A desk robot's base comes in two hollow halves that meet end to end. This part lies inside, across the seam, and makes them one. Datum: the seam at desk level, in line with the arms' vertical axes, which stand 142 mm to each side.

Requirements:
- The tunnel in both halves runs from 25 mm ahead to 65 mm behind the datum, and from 5 to 58 mm up.
- A 2 mm upright web in each half, 20 mm behind the datum, begins 30 mm from the seam at floor and deck, and slopes back to 55 mm at half height.
- At the seam, the left half's front wall has a half-oval notch, 6 mm wide, from 39 to 55 mm up.
- The floors have holes for 2.9 mm tapping screws, 18 mm each side of the seam, 8 mm ahead and 48 mm behind. Under each head 2.4 mm of floor remains.
- Carrying the unit by its ends bends the seam with up to 3 N m.
- It slides in by hand, and leads can pass through it.
- 100 a year, for dry rooms.

A tube that fills the tunnel aligns floors and walls at once, where a flat strap would align only the floors. It is 60 mm long, so the webs stop it at both ends. Its chamfers leave about 0.6 mm of play at each, but the screws' points still find their holes and draw it to the middle.

I print it in PLA, standing on one end, so that all sliding faces are upright and smooth. It has 0.2 mm of play at front and rear. Above it 0.5 mm stays free, so that it seats on the floor alone.

Walls and roof are 3 mm thick. The floor is 8 mm, because the screws bite there: a 9.5 mm screw through 2.4 mm of base leaves 7.1 mm, of which about 2.6 mm is its point and 4.5 mm full thread. The 3 N m over about 50 mm of height pulls with 60 N, shared by two screws on each side of the seam. The ends have 0.6 mm chamfers as a lead-in. The front wall has a 16 mm round hole, its middle 43 mm up, behind the left half's notch; the lower 12 mm of the notch's height stay open.

The part in build123d (millimetres):

```python
"""Splice."""

import math
from build123d import *

PUSH = 0.2                      # a side, between printed pieces
LEAD_IN = 0.6
M3_PILOT = 2.3
BASE_H = 66
BASE_FRONT = -28
BASE_REAR = 68
BASE_WALL, BASE_FLOOR, BASE_DECK = 3, 5, 8
SEAM_NOTCH = (50, 6, 8)         # notch in the left half's front wall: 3 above its middle, width from the seam, half height
SPLICE_L, SPLICE_WALL, SPLICE_FLOOR = 60, 3, 8
SPLICE_HEADROOM = 0.5           # under the deck, so that the splice seats on the floor alone
SPLICE_SCREWS = [(18, -8), (18, 48)]
ADD = Mode.ADD
CUT = Mode.SUBTRACT


def slab(outline, z0, z1, on=Plane.XY, mode=ADD, corner=0):
    """An outline on a plane, extruded from z0 to z1 along the plane's normal."""
    with BuildSketch(on.offset(z0)) as face:
        with BuildLine():
            Polyline(*outline, close=True)
        make_face()
        if corner:
            fillet(face.vertices(), corner)
    return extrude(face.sketch, z1 - z0, dir=on.z_dir, mode=mode)


def block(x0, x1, y0, y1, z0, z1, on=Plane.XY, mode=ADD, corner=0):
    return slab([(x0, y0), (x1, y0), (x1, y1), (x0, y1)], z0, z1, on, mode, corner)


def rounds(spots, d, z0, z1, on=Plane.XY, mode=CUT, roof=None):
    """Holes or bosses; where a roof is given, each has a teardrop toward it."""
    with BuildSketch(on.offset(z0)) as face:
        with Locations(*spots):
            Circle(d / 2)
            if roof:
                turn = math.degrees(math.atan2(Vector(roof).dot(on.y_dir), Vector(roof).dot(on.x_dir)))
                Rectangle(d / 2, d / 2, rotation=turn - 45, align=Align.MIN)
    return extrude(face.sketch, z1 - z0, dir=on.z_dir, mode=mode)


def oval(at, a, b, z0, z1, on=Plane.XY, mode=CUT):
    with BuildSketch(on.offset(z0)) as face:
        with Locations(at):
            Ellipse(a, b)
    return extrude(face.sketch, z1 - z0, dir=on.z_dir, mode=mode)


front, rear, top = BASE_FRONT + BASE_WALL + PUSH, BASE_REAR - BASE_WALL - PUSH, BASE_H - BASE_DECK - SPLICE_HEADROOM
with BuildPart() as splice:
    block(front, rear, BASE_FLOOR, top, -SPLICE_L / 2, SPLICE_L / 2, Plane.YZ, corner=2)
    chamfer(splice.faces().filter_by(Axis.X).edges(), LEAD_IN)
    block(front + SPLICE_WALL, rear - SPLICE_WALL, BASE_FLOOR + SPLICE_FLOOR, top - SPLICE_WALL, -SPLICE_L / 2, SPLICE_L / 2, Plane.YZ, CUT, corner=4)
    oval((0, SEAM_NOTCH[0] - 7), 8, 8, -front - SPLICE_WALL - 2, -front, Plane.XZ)
    rounds([(s * x, y) for x, y in SPLICE_SCREWS for s in (1, -1)], M3_PILOT, BASE_FLOOR, BASE_FLOOR + SPLICE_FLOOR)

result = splice.part
```
